- Carries a 77 g searchlight on a drone. The light tilts on a cross pin by hand and must stay where it is put.
- Datum: the pin's axis, with y to the rear.
- Pin: 2 mm, m6, fixed in the light's fork. The fork's cheeks are 4.2 mm apart, with a spring washer squeezed to 0.6 mm on either side of the post. The washers give 0.03 N m of friction; 0.09 N m is wanted in all.
- Base: a hollow plastic block. Four bosses in it end 7.7 mm below the pin, with pilot holes for 1.7 mm screws at x ±5.6, y +1.4 and +8.6, driven from below.
- The block's front wall is 1.0 mm ahead of the pin inside; its side walls are at x ±9.0. A slot 3.8 mm wide, from 7.4 mm below the pin upward, is open at the top and front.
- Knocks: 10 N sideways, 23 mm above the pin.
- 10,000 a year.

The washers give a third of the friction, so the post itself must grip the pin. Its eye is reamed to 1.98 mm and slit open at the top by 0.5 mm. The 2 mm pin spreads it by 0.02 to 0.03 mm, which I estimate gives the missing 0.06 N m, to be tested. The eye must stay springy for years, so the post is stainless 420, hardened after reaming. Metal injection moulding forms foot and upright in one piece.

At the pin the upright is 3.0 mm thick, leaving 0.6 mm a side for the washers. It thickens to 3.16 mm at the foot, inside the 3.8 mm slot. A 10 N knock acts 31 mm above the foot: 310 N mm on about 4.6 mm³, where the upright leaves the foot, is 67 MPa.

The foot, 15.6 × 11.4 × 1.4 mm, bears against the bosses from below, so the light can't pull it out. Its front edge stops 0.7 mm ahead of the pin, inside the wall. Just above it the upright steps forward into the slot, which keeps the eye central on the post.

CAD program (CadQuery, mm):

```python
"""Tilt post. The pin's axis runs along x at y = -2.6, z = 109.3; y points to the rear and z up."""

import cadquery as cq

both = lambda *spots: [(s * x, y) for x, y in spots for s in (1, -1)]
TILT_Y = -2.6
TILT_Z = 109.3
POST_HALF = 1.5
POST_FOOT = (100.2, 101.6)
POST_SCREWS = both((5.6, -1.2), (5.6, 6))
TILT_BORE = 1.98  # the post's slit eye grips the 2 mm pin with 0.06 N m, and the washers add 0.03

POST_FOOT_REAR = POST_SCREWS[-1][1] + 2.1
drilled = True

low, high = POST_FOOT
side_view = [
    (TILT_Y - 0.7, high),
    (TILT_Y - 0.7, high + 0.5),
    (TILT_Y - 2.05, high + 0.5),
    (TILT_Y - 1.97, TILT_Z + 2),
    (TILT_Y + 1.97, TILT_Z + 2),
    (TILT_Y + 2.07, high),
]

# foot
foot_front = TILT_Y - 0.7
foot = (
    cq.Workplane("XY", origin=(0, (foot_front + POST_FOOT_REAR) / 2, low))
    .rect(2 * 7.8, POST_FOOT_REAR - foot_front)
    .extrude(high - low)
    .edges("|Z")
    .fillet(2)
)
screw_holes = (
    cq.Workplane("XY", origin=(0, 0, low - 1))
    .pushPoints(POST_SCREWS)
    .circle(1.9 / 2)
    .extrude(high - low + 2)
)

# upright, its sides drafted by 0.6 degrees
sides = (
    cq.Workplane("XY", origin=(0, 0, high))
    .rect(2 * POST_HALF + 0.16, 20)
    .extrude(TILT_Z + 3 - high, taper=0.6)
)
upright = (
    cq.Workplane("YZ")
    .polyline(side_view)
    .close()
    .extrude(2, both=True)
    .edges("|X and >Z")
    .fillet(1.95)
    .intersect(sides)
)

# slit above the pin
slit = (
    cq.Workplane("XY", origin=(0, TILT_Y, TILT_Z + 0.4))
    .rect(6, 0.5)
    .extrude(2.6)
)

result = foot.union(upright).cut(screw_holes).cut(slit)
if drilled:
    bore = (
        cq.Workplane("YZ")
        .center(TILT_Y, TILT_Z)
        .circle(TILT_BORE / 2)
        .extrude(3, both=True)
    )
    result = result.cut(bore)
```
